Carries the main battery in a drone's nose, between two plywood walls. Sizes in mm; x from the centre line, y forward from the battery's middle.

- Walls 3 thick, inner faces at x ±60.5, with slots 20.2 × 3.2 at y −180, −90, 0 and 80.
- Battery 94 × 200, 2.6 kg, held by two straps 20 × 1.5 at y ±45. A hard landing gives 75 m/s².
- Ahead of y −120 nothing else; behind it lie a fuse holder and a sensor, back to y −225.
- Power and signal leads, up to 8 thick, pass down at x ±14 and ±42, y −144.
- A connector is held by two M4 pronged nuts, barrels 5.5, at x −21, y −160 and −128.
- Screws with 7 mm washers, at x ±40, y −88 and 88, are put in from above through the tray.
- One per aircraft, ten a year.

In a hard landing the battery weighs 2.6 × 75 = 195 N. Laser-cut 3 mm plywood fits the wall slots and carries this between the walls: with the load spread over the battery's 94 mm, 195 × (121 / 4 − 94 / 8) = 3.6 N m over the 150 mm left beside the middle window is about 16 MPa. The sheet's face grain must run from wall to wall: three-ply birch bears over 40 MPa along it, but only about 10 MPa across it.

Eight tabs, 20 mm long, pass through the walls and end flush with their outer faces. The six beside the battery bear about 33 N each, and all eight set the tray's height without a jig.

The tray is 341 mm long, enough for the battery and the equipment behind it. Four slots of 4 × 22 mm let the straps run close along the battery's sides. A 60 × 50 mm window saves weight under its middle.

Lead holes are 12 mm. The holes over the lower screws are 9 mm, so that screw and washer pass through once the battery is out. The connector's nuts sit in 5.5 mm holes.

CAD program (CadQuery, mm):

```python
"""Battery tray. The battery's middle is at y = 820, the tray's underside at z = 0."""

import cadquery as cq

PLY = 3
CHIN_SCREWS = [(40, 732), (40, 908)]
WALL_X = 62
BATTERY, BATTERY_Y = (94, 200, 66), 820
TRAY_ENDS = (584, 925)
TRAY_TABS = [640, 730, 820, 900]
STRAP_Y = 45
CHIN_LEADS_Y, CHIN_LEADS = 676, (14, 42)  # lead holes: their y, and their x for power and for signals
COUPLING_X = -21
COUPLING_LUGS = 32


def both_sides(points):
    """Points on the right side, then their mirror images on the left."""
    return points + [(-x, y) for x, y in reversed(points) if x]


def rounded_rect(width, height, radius):
    """A rounded rectangle about the origin."""
    return cq.Sketch().rect(width, height).vertices().fillet(radius)


CHIN_GROMMETS = both_sides([(x, CHIN_LEADS_Y) for x in CHIN_LEADS])
COUPLING_SCREWS = [(COUPLING_X, CHIN_LEADS_Y + side * COUPLING_LUGS / 2) for side in (1, -1)]
STRAP_SLOTS = both_sides([((BATTERY[0] + 1.5) / 2, BATTERY_Y + side * STRAP_Y) for side in (1, -1)])

tray = (
    cq.Workplane("XY")
    .pushPoints([(0, sum(TRAY_ENDS) / 2)])
    .placeSketch(rounded_rect(2 * WALL_X - PLY, TRAY_ENDS[1] - TRAY_ENDS[0], 1))
    .extrude(PLY)
    .pushPoints([(0, y) for y in TRAY_TABS])
    .rect(2 * WALL_X + PLY, 20)
    .extrude(PLY)
    .pushPoints(STRAP_SLOTS)
    .placeSketch(rounded_rect(4, 22, 1))
    .cutBlind(PLY)
    .pushPoints([(0, BATTERY_Y)])
    .placeSketch(rounded_rect(60, 50, 10))
    .cutBlind(PLY)
)
for places, d in ((CHIN_GROMMETS, 12), (both_sides(CHIN_SCREWS), 9), (COUPLING_SCREWS, 5.5)):
    tray = tray.pushPoints(places).circle(d / 2).cutBlind(PLY)

result = tray
```
